A contactor for locked, dry cabinets needs a plate that carries its electrical rating for the life of the unit. It lies on a flat 3 mm steel wall and is held by two 3 mm blind rivets, 29.5 mm apart, with heads 6.3 mm across; measured from the midpoint between the rivets, it may cover 20 mm to each side and 12 mm up and down. Within that field the wall is unbroken but for the top of a slanting 18 x 6 mm slot, which comes up to 8.2 mm below the midpoint. It carries no load, and 12,000 are needed a year.

Nothing loads the plate, so it only has to stay flat and take lettering. Aluminium 1050-H14, 0.5 mm thick, does that without rusting. One stroke of a compound die cuts the outline and both holes, and the plate is then painted black. Paint alone would leave it blank, so before it is riveted on, the rating (380 V, 160 A, 50 Hz) is laser-marked through the paint down to the bright aluminium, where it cannot rub off like ink.

It measures 36 x 23 mm. The 3.1 mm holes sit 3.25 mm from the short edges, which just keeps the 6.3 mm rivet heads on the plate. Between the heads, 29.5 - 6.3 = 23.2 mm of width stays free for the rating. The corners have a 0.5 mm radius. The lower edge lies 11.5 mm below the midpoint, so the plate covers the top 11.5 - 8.2 = 3.3 mm of the slot; with no load on it, the sheet bridges that gap and stays flat.

The part in OpenSCAD (millimetres):

```openscad
// Rating plate. Painted black, then laser-marked between the rivets: 380 V, 160 A, 50 Hz.

$fn = 96;

PLATE_T = 0.5;
PLATE_RIVETS = 29.5;
PLATE_SIZE = [36, 23];
CORNER_R = 0.5;
RIVET_D = 3.1;
SIDES = [-1, 1];

module outline(size, radius) {
    offset(r = radius)
        square([size.x - 2 * radius, size.y - 2 * radius], center = true);
}

module rating_plate() {
    linear_extrude(height = PLATE_T)
        difference() {
            outline(PLATE_SIZE, CORNER_R);
            for (s = SIDES)
                translate([s * PLATE_RIVETS / 2, 0])
                    circle(d = RIVET_D);
        }
}

rating_plate();
```
